Job: keep a rotating lip seal from working out of its seat under the head of an outdoor sun tracker.

Datum is the underside of the ring that holds the seal, distances downward.

- Ring: 120 mm across, with three M4 screws passing up through it on a 100 mm circle, 120 degrees apart.
- Seal: 72 mm outside, flush with the datum, running on a fixed 55 mm post.
- The post's 80 mm flange lies 2.5 mm below the datum and does not turn; the part turns above it at up to 3 degrees/s.

The seal pushes with no more than its own friction. Rain splashes up from below and must be able to drain. -40 to +50 degrees C. Yearly need: 300.

There is almost no load here and only 2.5 mm of height, so a flat sheet is enough. I laser-cut it from 1.5 mm 5052, which leaves 1 mm above the fixed flange, then tumble it and paint it black.

The bore is the one real choice. At 62 mm it overlaps the seal's rim by 5 mm all round and stays 3.5 mm clear of the post, so it does not rub and water can run out. The outside is 120 mm, flush with the ring.

Three 4.5 mm holes take the ring's own screws, so the plate needs none of its own. Their heads hang below it at 50 mm radius, well outside the 40 mm radius of the flange.

The part in build123d (millimetres):

```python
"""Seal plate. z points up from its underside; its top face, at z = 1.5, lies on the datum, the ring's underside."""

import math
from build123d import *

CLEAR = {2: 2.4, 2.5: 2.9, 3: 3.4, 4: 4.5, 5: 5.5, 6: 6.6, 8: 9}


def polar(radius, angle):
    return radius * math.cos(math.radians(angle)), radius * math.sin(math.radians(angle))


def ring(diameter, count, start=0):
    return [polar(diameter / 2, start + k * 360 / count) for k in range(count)]


SEAL_PLATE_T = 1.5
SEAL_PLATE_BORE = 62
RING_D = 120
RING_SCREWS = ring(100, 3, 270)
ON = (Align.CENTER, Align.CENTER, Align.MIN)
UNDER = (Align.CENTER, Align.CENTER, Align.MAX)


def top(z, points=((0, 0),)):
    return [Pos(x, y, z) for x, y in points]


def hole(places, d, depth):
    with Locations(*places):
        Cylinder(d / 2, depth, align=UNDER, mode=Mode.SUBTRACT)


with BuildPart() as plate:
    Cylinder(RING_D / 2, SEAL_PLATE_T, align=ON)
    hole(top(SEAL_PLATE_T), SEAL_PLATE_BORE, SEAL_PLATE_T)
    hole(top(SEAL_PLATE_T, RING_SCREWS), CLEAR[4], SEAL_PLATE_T)

result = plate.part
```
